We need the cover that closes the left end of a bench instrument's front, beside the outermost module. x runs rearward from the seam with the side cover, y left, z up.

Seen from the side it continues the module's front, through these points (x, z): −46, 74; −46, 210; −81, 210; −78.5, 236; −69, 303; −40, 306; −40, 338; −43, 338; −38.5, 365; −30, 391. The side cover behind it has its outer face at y 297 up to z 308, and at 289.5 from there to the lid at z 339. The lid's side curves from y 297 at its foot to 293 at its top.

The module ends at y 279.4. Two round blocks, 20 mm across, stand on the chassis at x −20, z 110 and 280; their outer ends are at y 294.5. It meets only hands and splashed buffer, but the instrument holds mains. 300 a year.

This is a shallow dish with a stepped outline, 300 a year, so I form it from flame-retardant ABS sheet over a raised tool. An injection mould would not pay.

Everything faces y: lower face, recessed band and head are three steps of one tool, each with 2° of draft, so the sheet lifts straight off. The skin is 2.5 mm, which puts its inside at y 294.5, flat on the two mounting blocks. They are bonded there and take screws from inside, so no screw shows.

After forming, the rim is trimmed square at y 282. That leaves 2.6 mm to the module, which can be drawn out without rubbing. The rear edge is cut at x −0.6 for an even seam. Outer edges are rounded by 2.8 mm, a little more than the skin, so that a small radius remains on the tool's side.

The model, in build123d:

```python
"""Left cheek."""

import functools
import math
from build123d import *

WALL = 2.5  # formed and moulded covers
FORM_DRAFT = 2
BODY_HALF, BAND_HALF, TOP_HALF, RIM_HALF = 297, 289.5, 293.5, 282
SEAM = 0.6
TOP_Z = 392
LID_Z = 339
BROW = [(-30, 391), (-38.5, 365), (-43, 338)]  # the front of the head, from its top down
BAND_X, LEDGE = -40, [(-40, 306), (-69, 303)]
CHEST = [(-78.5, 236), (-85, 166)]  # the lower face, below the ledge
CHEEK_FOOT, CHEEK_POST, CHEEK_CUT = 74, -46, {1: (-81.2, 210), -1: CHEST[1]}
ADD, CUT, KEEP = Mode.ADD, Mode.SUBTRACT, Mode.INTERSECT
AXES = {"x": (1, 0, 0), "y": (0, 1, 0), "z": (0, 0, 1)}


class Via(tuple):
    """A point of a contour that an arc passes through."""


def contour(*points):
    """A face from its corners (u, v), rounded corners (u, v, radius) and Via points."""
    at, runs = [Vector(p[0], p[1]) for p in points], []
    for k, p in enumerate(points):
        if len(p) == 3 and p[2]:
            a, b = (at[k - 1] - at[k]).normalized(), (at[(k + 1) % len(at)] - at[k]).normalized()
            half = math.acos(a.dot(b)) / 2
            runs.append([at[k] + a * (p[2] / math.tan(half)), at[k] + (a + b).normalized() * (p[2] / math.sin(half) - p[2]), at[k] + b * (p[2] / math.tan(half))])
        else:
            runs.append([at[k]])
    edges = []
    for k, run in enumerate(runs):
        ahead = runs[(k + 1) % len(runs)][0]
        if isinstance(points[k], Via):
            edges.append(Edge.make_three_point_arc(runs[k - 1][-1], run[0], ahead))
            continue
        if len(run) == 3:
            edges.append(Edge.make_three_point_arc(*run))
        if not isinstance(points[(k + 1) % len(runs)], Via) and (ahead - run[-1]).length > 1e-6:
            edges.append(Edge.make_line(run[-1], ahead))
    face = Face(Wire(edges))
    return face if face.normal_at().Z > 0 else -face


def oblong(u0, u1, v0, v1, radius=0):
    return contour((u0, v0, radius), (u1, v0, radius), (u1, v1, radius), (u0, v1, radius))


def grown(face, amount):
    return Face(face.outer_wire().offset_2d(amount, kind=Kind.INTERSECTION)) if amount else face


def plane(axis, at):
    """The sketch plane across an axis. Its u and v are y, z for "x"; x, z for "y"; x, y for "z"."""
    return {"x": Plane.YZ, "y": Plane.XZ, "z": Plane.XY}[axis].offset(-at if axis == "y" else at)


def prism(axis, start, end, *faces, mode=ADD):
    """Sketches the faces across an axis, and extrudes them from start to end."""
    with BuildSketch(plane(axis, start)) as sketch:
        add(list(faces))
    extrude(sketch.sketch, amount=end - start, dir=AXES[axis], mode=mode)


def drafted(axis, start, end, face, degrees, mode=ADD):
    """The same, narrowing toward the end by a draft angle."""
    if degrees < 0:  # one that widens is drawn from its wide end
        return drafted(axis, end, start, grown(face, abs(end - start) * math.tan(math.radians(-degrees))), -degrees, mode)
    base = plane(axis, start) * face
    if base.normal_at().dot(Vector(AXES[axis])) * (end - start) < 0:
        base = -base
    extrude(base, amount=abs(end - start), taper=degrees, mode=mode)


def box(x, y, z, mode=ADD):
    prism("z", *z, oblong(*sorted(x), *sorted(y)), mode=mode)


def sharp_edges(part):
    """The creases of a solid."""
    sides = {}
    for face in part.faces():
        for edge in face.edges():
            sides.setdefault(edge, []).append(face)
    return [e for e, f in sides.items() if len(f) == 2 and f[0].normal_at(e @ 0.5).dot(f[1].normal_at(e @ 0.5)) < 0.97]


def lid_side(inset=0):
    """The arc of the lid's side, as (y, z)."""
    return (BODY_HALF + 0.3 - inset, LID_Z - 9), (BODY_HALF - 1.2 - inset, 364), (TOP_HALF - 0.6 - inset, 398)


@functools.cache
def cheek_body(side, inset=0):
    """A cheek as a solid: the front's profile, from 3 mm inside the trimmed rim out to its faces. With an inset, the room under its skin."""
    root, (nose, under) = RIM_HALF - 3, CHEEK_CUT[side]
    lower = contour((10, CHEEK_FOOT), (CHEEK_POST, CHEEK_FOOT), (CHEEK_POST, under, 1), (nose, under), Via(CHEST[0]), LEDGE[1], (10, 310))
    band = oblong(BAND_X, 10, 290, 360)
    head = contour((10, LID_Z + 0.2), BROW[2], Via(BROW[1]), BROW[0], (10, TOP_Z + 0.3))
    with BuildPart() as body:
        drafted("y", side * root, side * (BODY_HALF - inset), grown(lower, 0.3 - inset), FORM_DRAFT)
        fillet([e for e in sharp_edges(body.part) if abs(e.center().Y) > root + 1 and e.center().X < 5], WALL + 0.3 - inset)
        with BuildPart() as brow:
            drafted("y", side * root, side * 300, grown(head, 0.3 - inset), FORM_DRAFT)
            a, b, c = [(side * y, z) for y, z in lid_side(inset)]
            prism("x", -50, 20, contour((side * 270, 330), a, Via(b), c, (side * 270, 398)), mode=KEEP)
            fillet([e for e in sharp_edges(brow.part) if abs(e.center().Y) > root + 1 and e.center().X < 5], WALL + 0.3 - inset)
        with BuildPart() as waist:
            drafted("y", side * root, side * (BAND_HALF - inset), grown(band, 0.2 - inset), FORM_DRAFT)
            fillet([e for e in sharp_edges(waist.part) if abs(e.center().Y) > root + 1 and e.center().X < -30], WALL + 0.3 - inset)
    return body.part


side = 1

with BuildPart() as shell:
    add(cheek_body(side))
    add(cheek_body(side, WALL), mode=CUT)
    box((-100, -SEAM), (side * RIM_HALF, side * 300), (60, 400), KEEP)

result = shell.part
```
